- Two of these hold the upper end of a gas spring on the face of a lifting carriage; the spring lightens a hinged arm.
- Datum: height u above the arm's pin, distance w out from the carriage plate's face.
- Spring eye: centre at u = 160, w = 37; 10 mm thick, on an 8 mm pin, with one lug on each side.
- Plate: steel, 15 mm thick. An opening behind the eye begins at u = 143. A flange, 12 mm proud, ends at u = 75.
- Force: 305 N for the pair, pulling almost straight out from the plate and slightly down. It swings by about 18 degrees as the arm tips.
- Permanent; never removed in service.
- 80 a year.

The eye stands in front of an opening, so the lug can't run straight back to the plate. Its foot sits lower, from u = 108 to 140, which stops 3 mm short of the opening and well above the flange. From there two straight flanks lean up and out and run tangent into a 12 mm radius round the eye.

It is laser cut from 6 mm S235 and welded on. The 8 mm holes of both lugs are reamed in line after welding, since heat would pull separately finished holes out of line. A hole cut to the full 8 mm would leave the reamer nothing to take off, so the laser cuts it to 7 mm. Both lugs are then drilled through to 7.8 mm and reamed.

Each lug takes half of 305 N. About the middle of the foot that makes 6.4 N m, and 6 N/mm² over a section of 6 × 32 mm. So stress doesn't set the size; the foot's length serves the weld, and the 8 mm of steel round the reamed hole serves the pin.

The model, in build123d:

```python
"""Carriage lug. x is the brief's u and y its w; z runs through the lug's thickness."""

import math
from build123d import *

COLUMN = 150
HALF = COLUMN / 2
BLOCK_H = 30
SEAT_BAR = 8
SEAT_BED = 1  # resin under the seats of the carriage's guide rails
SEAT_T = SEAT_BAR - 0.5  # a seat's thickness once it is ground
SEAT_FACE = -HALF - SEAT_BED - SEAT_T
CARRIAGE_T = 15
CARRIAGE_BACK = SEAT_FACE - BLOCK_H
CARRIAGE_FACE = CARRIAGE_BACK - CARRIAGE_T
FLANGE_T = 12
FLANGE_FACE = CARRIAGE_FACE - FLANGE_T
PIN_X = FLANGE_FACE - 38
LUG_T = 6
LUG_R = 12
LUG_PIN = 8
LUG_CUT = LUG_PIN - 1  # the hole as the laser cuts it; both lugs are drilled and reamed to the pin's size after welding
CARRIAGE_EYE, CARRIAGE_LUG_FOOT = (PIN_X + 13, 160), (108, 140)  # eye: distance from the column's middle (minus is outward), and u; foot: u of its two ends
UP = (0, 0, 1)
HANGING = (Align.CENTER, Align.CENTER, Align.MAX)


def at(origin, z_dir=UP, x_dir=None):
    return Location(Plane(origin=origin, x_dir=x_dir, z_dir=z_dir))


def bore(points, way, d, depth):
    """Plain holes that start at points on the face which looks along way."""
    with Locations(*[at(p, way) for p in points]):
        Cylinder(d / 2, depth, align=HANGING, mode=Mode.SUBTRACT)


CARRIAGE_LUG_EYE = (CARRIAGE_EYE[1], CARRIAGE_FACE - CARRIAGE_EYE[0])
eye = CARRIAGE_LUG_EYE
foot = CARRIAGE_LUG_FOOT

with BuildPart() as plate:
    with BuildSketch():
        with BuildLine():
            flanks = []
            for x, side in zip(foot, (1, -1)):
                reach = Vector(eye) - Vector(x, 0)
                touch = reach.rotate(Axis.Z, side * math.degrees(math.asin(LUG_R / reach.length))) * math.sqrt(1 - (LUG_R / reach.length) ** 2)
                flanks.append(Line((x, 0), Vector(x, 0) + touch))
            TangentArc(flanks[0] @ 1, flanks[1] @ 1, tangent=flanks[0] % 1)
            Line((foot[0], 0), (foot[1], 0))
        make_face()
    extrude(amount=LUG_T, dir=UP)
    bore([(*eye, LUG_T)], UP, LUG_CUT, LUG_T)

result = plate.part
```
